The front ball bearing of a servo motor, 100 mm outside, sits in an aluminium flange and must be held there against 588 N of thrust toward the rear. Its rear face stands 0.2 mm proud of the flange's hub, its outer ring covers 83.5 to 100 mm diameter with 1.5 mm chamfered edges, and its seal and turning inner ring lie inside that. Four M5 threads are ready in the hub on a 114 mm circle at 45°, the surrounding room is over 140 mm wide, and the motor's winding begins 11 mm behind the bearing. The yearly need is 3,000.

Only a flat ring is needed, so it is laser-cut from 4 mm S235 and zinc-plated.

The bore is 88 mm: it overlaps the stationary outer ring and stays clear of everything that turns. Because the bearing stands 0.2 mm proud, the plate bears on it before it can touch the hub, and the screws really clamp the ring.

Thrust puts 147 N on each screw, about 10 mm outside the line of contact. Tightening loads the plate far more: the screws draw it down through the 0.2 mm gap and so dish it by about 0.2 / 10 = 0.02 rad. At the bore that makes 210,000 × 0.02 × (4 / 2) / 44 = 190 MPa, below the 235 MPa at which S235 yields, and the hub then stops the plate. Dishing it so far takes 2π × 210,000 × 0.02 × 4³ × ln(64 / 44) / (12 × 10) = 5,300 N from the four screws together. That force clamps the bearing, and is nine times the thrust.

The outside is 128 mm, enough to carry the whole head of each M5 screw. Plate and 5 mm heads together take 9 mm, 2 mm less than the room before the winding.

The model, in CadQuery:

```python
"""Bearing retainer."""

import cadquery as cq

CLEAR = {2.5: 2.7, 3: 3.4, 4: 4.5, 5: 5.5, 6: 6.6, 8: 9}
SHOULDER_D = 88
RETAINER_D = 128
RETAINER_T = 4
RETAINER_PCD = 114

result = (
    cq.Workplane("XY")
    .circle(RETAINER_D / 2)
    .circle(SHOULDER_D / 2)
    .extrude(RETAINER_T)
    .cut(
        cq.Workplane("XY")
        .polarArray(RETAINER_PCD / 2, 45, 360, 4)
        .circle(CLEAR[5] / 2)
        .extrude(RETAINER_T)
    )
)
```
